Under the roof of a toy locomotive, one piece must hold the power switch below its button and keep the buzzer in place. Heights are in mm below the roof's underside, distances back from the button's axis.
1. Switch: 8 x 8 x 8, on the axis, underside at 14. Six pins, within 2.8 of the axis each way, point down and are soldered to wires.
2. Buzzer: 12 across, 9.5 high, against the roof at 16.5 back; pins 7.6 apart, in line with the axis, 7.5 long.
3. Fixing: two roof posts, 5 across, end at 11.6, at 8.6 back and 8 to each side, with pilots for 2 x 10 screws.
4. A child may push the button with 70 N.
5. Wires need the space more than 18 below the roof. A tilt switch, 5.2 across, stands under the piece at 8.6 back and 2.9 to one side, with its top at 16.7.
6. Output is 100 a year.

The switch sits 8.6 mm ahead of the screws, so a 70 N push tips the piece about them. The buzzer's seat, 7.9 mm behind, pushes back against the roof with about 76 N, and each screw carries about 73 N. Level with the screws the base, counted as 11.4 × 4 mm, bends with 70 × 8.6 / 30.4 = 20 MPa. I print it solid in PLA, on its underside, so that this stress runs along the layers.

The switch is glued into an 8.2 mm pocket with 1.6 mm walls and rests on a ledge round a 6.4 mm window that passes the pins. The pocket's mouth is chamfered. An 11 mm round seat, 2.1 mm above the base, traps the buzzer, and a slot lets its pins through. One piece and two screws thus hold both.

The part in FreeCAD (millimetres):

```python
"""Switch carrier. Holds the switch under the button and traps the buzzer.

z runs up from the table, with the roof's underside at 92; y runs back from the toy's nose, with the button's axis at 114.
"""

import FreeCAD as App
import Part
from FreeCAD import Vector

SIDES = (-1, 1)
PLAY = 0.2  # by which the pocket is wider than the switch
LEAD_IN = 0.4
RIM_Z = 76.4
ROOF_Z = 94.4
WALL = 2.4
THIN = 1.6
CEILING_Z = ROOF_Z - WALL
SMALL_CLEAR = 2.4
SMALL_BOSS = 5
BUTTON_Y = 114
SWITCH = 8
SWITCH_Z = 78
BUZZER_Y = 130.5
BUZZER_D = 12
BUZZER_H = 9.5
BUZZER_PITCH = 7.6
CARRIER_T = 4
CARRIER_SCREWS = [(s * 8, 122.6) for s in SIDES]


def slab(x, y, z, r=0):
    """A block between two places on each axis, with its upright edges rounded if r is given."""
    block = Part.makeBox(x[1] - x[0], y[1] - y[0], z[1] - z[0], Vector(x[0], y[0], z[0]))
    if r:
        uprights = [e for e in block.Edges if e.BoundBox.XLength < 1e-3 and e.BoundBox.YLength < 1e-3]
        block = block.makeFillet(r, uprights)
    return block


def about(middle, size):
    return middle - size / 2, middle + size / 2


def peg(d, at, length):
    """An upright cylinder from a point."""
    return Part.makeCylinder(d / 2, length, Vector(*at))


def slot(x, y, z, width, height):
    """An upright block with round ends, centred on x[0] and x[1]."""
    r = width / 2
    a, b = Vector(x[0], y - r, z), Vector(x[1], y - r, z)
    c, d = Vector(x[1], y + r, z), Vector(x[0], y + r, z)
    wire = Part.Wire([
        Part.LineSegment(a, b).toShape(),
        Part.Arc(b, Vector(x[1] + r, y, z), c).toShape(),
        Part.LineSegment(c, d).toShape(),
        Part.Arc(d, Vector(x[0] - r, y, z), a).toShape(),
    ])
    return Part.Face(wire).extrude(Vector(0, 0, height))


pocket, seat = SWITCH + PLAY, CEILING_Z - BUZZER_H
box, window = pocket + 2 * THIN, SWITCH - THIN

plate = slab(about(0, box), about((BUTTON_Y + BUZZER_Y) / 2, BUZZER_Y - BUTTON_Y + box), (RIM_Z, RIM_Z + CARRIER_T), THIN)
ears = slot([x for x, y in CARRIER_SCREWS], CARRIER_SCREWS[0][1], RIM_Z, SMALL_BOSS + 0.6, CARRIER_T)
tower = slab(about(0, box), about(BUTTON_Y, box), (RIM_Z, SWITCH_Z + SWITCH - 2), THIN)
part = plate.fuse(ears).removeSplitter().fuse(tower).removeSplitter()

part = part.cut(slab(about(0, pocket), about(BUTTON_Y, pocket), (SWITCH_Z, ROOF_Z)))
mouth = [
    e for e in part.Edges
    if e.BoundBox.ZMin > SWITCH_Z + SWITCH - 2 - 0.01
    and abs(e.CenterOfMass.x) < pocket / 2 + 0.1
    and abs(e.CenterOfMass.y - BUTTON_Y) < pocket / 2 + 0.1
]
part = part.makeChamfer(LEAD_IN, mouth)
part = part.cut(slab(about(0, window), about(BUTTON_Y, window), (RIM_Z, SWITCH_Z)))

part = part.fuse(peg(BUZZER_D - 1, (0, BUZZER_Y, RIM_Z + CARRIER_T), seat - RIM_Z - CARRIER_T)).removeSplitter()
part = part.cut(slab(about(0, 1), about(BUZZER_Y, BUZZER_PITCH + 1.2), (RIM_Z, seat)))
for x, y in CARRIER_SCREWS:
    part = part.cut(peg(SMALL_CLEAR, (x, y, RIM_Z), CARRIER_T))

result = part.removeSplitter()
Part.show(result)
```
